Nose of a car charging connector (240 V, 40 A), holding its five contacts. Datum: axis at the handle's front face; y up, toward the latch.

- SAE J1772 inlet: nose 43.8 mm outside, 35.2 mm inside, 33.5 mm long; key 4 x 2 mm at the bottom.
- Contacts: power (±7.85, 6.8), earth (0, -10.6), signal (±10.65, -5.6); pins 3.6, 2.8 and 1.5 mm.
- Sockets, in that order, inserted from behind: guides 7.7, 6.7, 4.7 mm; collars 9, 9, 6 mm, 2 mm thick; 35 mm long ahead of them. Each has an O-ring, and a contact band in its mouth that must stay there.
- Handle: 2.5 mm front wall, 44 mm hole with a notch for the key at the bottom, 4.2 mm wide and 2.2 mm deep, 50 mm room behind, side keys 3.8 mm wide.
- Rear: bonded cap with a 38.5 x 2 mm recess, filled with resin.
- 200 N tug on the cable, 190 mm behind the datum.
- Rain, drops; 20,000 a year.

The inlet fixes the outside, so the design lies in how the contacts are held, kept apart and sealed. Glass-filled nylon is stiff beside warm contacts, and the grade is flame-retardant. It is injection moulded and drawn along its axis.

Each socket has its own tube, with walls of 1.15 to 1.35 mm. The two power tubes stand 15.7 - 10.3 = 5.4 mm apart. A 2 mm lip closes each tube down to 0.4 mm over its pin: it keeps the band in, and its chamfer leads the pin. The O-ring seals at its rear.

The tubes end 2.1 mm inside the nose's rim, so in a drop the rim hits first. A sideways tug of 200 N bends the nose's root, whose section modulus is 4,800 mm³: 200 x 190 / 4,800 = 8 MPa.

A 49.6 mm flange, notched for the keys, bears behind the handle's wall. At the rear, a ring locates the cap and low walls centre the collars.

The model, in FreeCAD:

```python
"""Carrier. z runs forward along the axis; z = 0 is the flange's front face, 2.6 mm behind the handle's front face."""

from math import radians, tan

import FreeCAD as App
import Part
from FreeCAD import Vector

NOSE_D, NOSE_BORE, NOSE_L, TUBE_L, KEY_H = 43.8, 35.2, 33.5, 34, 2
DISC_D = 49.6
DISC_T = 3.5
KEY_W = 4
COLLAR_T = 2
SOCKET_L = 35
CONTACTS = {"power": [(-7.85, 6.8), (7.85, 6.8)], "earth": [(0, -10.6)], "signal": [(-10.65, -5.6), (10.65, -5.6)]}
TUBE_D = {"power": 10.3, "earth": 9.5, "signal": 7.1}
SOCKETS = {"power": (3.6, 7, 9, 7, 4.5), "earth": (2.8, 6, 9, 7, 4.5), "signal": (1.5, 4, 6, 3.5, 1.5)}  # pin, body, collar, barrel, solder cup
PIN_PLAY = 0.2
JOURNAL = 0.7
SPIGOT_D = 38.4
SHELL = 2.5
DISC_X = SHELL + 0.1


def post(d, z0, z1, draft=1.0):
    """A round boss or core pin, d across at z0, that narrows toward z1."""
    h = abs(z1 - z0)
    return Part.makeCone(d / 2, d / 2 - h * tan(radians(draft)), h, Vector(0, 0, z0), Vector(0, 0, z1 - z0))


def rounded_rectangle(w, h, radius, centre):
    """A wire parallel to XY, w by h about centre, with round corners."""
    x, y = w / 2 - radius, h / 2 - radius
    arcs = [
        Part.makeCircle(radius, centre + Vector(cx, cy, 0), Vector(0, 0, 1), a, a + 90)
        for cx, cy, a in ((x, y, 0), (-x, y, 90), (-x, -y, 180), (x, -y, 270))
    ]
    edges = []
    for i, arc in enumerate(arcs):
        following = arcs[(i + 1) % 4]
        edges += [arc, Part.makeLine(arc.Vertexes[-1].Point, following.Vertexes[0].Point)]
    return Part.Wire(edges)


def turned(points):
    """Points (r, z), revolved about z."""
    profile = Part.makePolygon([Vector(r, 0, z) for r, z in points + points[:1]])
    return Part.Face(profile).revolve(Vector(0, 0, 0), Vector(0, 0, 1), 360)


def keyed_disc(t):
    disc = post(DISC_D, -t, 0)
    x, y, inset = 2.3, KEY_W / 2 + 0.1, t * tan(radians(1))
    # the notch narrows along the wedge's y, which is then turned to -z
    notch = Part.makeWedge(-x, 0, -y, -y + inset, -x + inset, x, t, y, y - inset, x - inset)
    notch = notch.rotated(Vector(0, 0, 0), Vector(1, 0, 0), -90)
    for side in (-1, 1):
        disc = disc.cut(notch.translated(Vector(side * DISC_D / 2, 0, 0)))
    return disc


def chamber(kind):
    """A contact's own room in the carrier: collar pocket, bore for journal and O-ring, and the lip that keeps the band and leads the pin in."""
    pin, body, collar = SOCKETS[kind][:3]
    r, hole, back, lip = (body + JOURNAL + 0.15) / 2, pin / 2 + PIN_PLAY, -DISC_T - COLLAR_T, TUBE_L - 2
    return turned([(0, back), (collar / 2 + 0.12, back), (collar / 2 + 0.08, -DISC_T), (r + 0.2, -DISC_T), (r, 0.5 - DISC_T), (r - SOCKET_L * tan(radians(0.5)), lip),
                   (hole, lip), (hole, TUBE_L - 0.8), (hole + 0.5, TUBE_L), (0, TUBE_L)])


length, back = NOSE_L + DISC_X, -DISC_T - COLLAR_T

# opposite the latch, for the inlet's keyway; its tip leads in
key = Part.makeLoft([
    rounded_rectangle(w, 2 * KEY_H, 0.6, Vector(0, y - NOSE_D / 2, z))
    for z, w, y in ((0, KEY_W, 0), (length - 5, KEY_W - 0.6, 0.3), (length - 1, KEY_W / 2, KEY_H - 0.2))
], True, True)

nose = post(NOSE_D, 0, length, 0.5)
nose = nose.cut(post(NOSE_BORE + 2 * length * tan(radians(0.5)), length, 0, 0.5))
nose = nose.makeChamfer(0.8, [e for e in nose.Edges if e.CenterOfMass.z > length - 0.01])

spigot = post(SPIGOT_D, -DISC_T, back + 0.2).cut(post(SPIGOT_D - 3, back, -DISC_T))

carrier = keyed_disc(DISC_T).fuse(nose).removeSplitter()
carrier = carrier.fuse(key).removeSplitter()
carrier = carrier.fuse(spigot).removeSplitter()
for kind, spots in CONTACTS.items():
    for x, y in spots:
        spot = Vector(x, y, 0)
        carrier = carrier.fuse(post(TUBE_D[kind], 0, TUBE_L, 0.5).translated(spot))
        carrier = carrier.fuse(post(SOCKETS[kind][2] + 2.6, -DISC_T, back).translated(spot))  # a wall round each collar
        carrier = carrier.cut(chamber(kind).translated(spot))

result = carrier.removeSplitter()
Part.show(result)
```
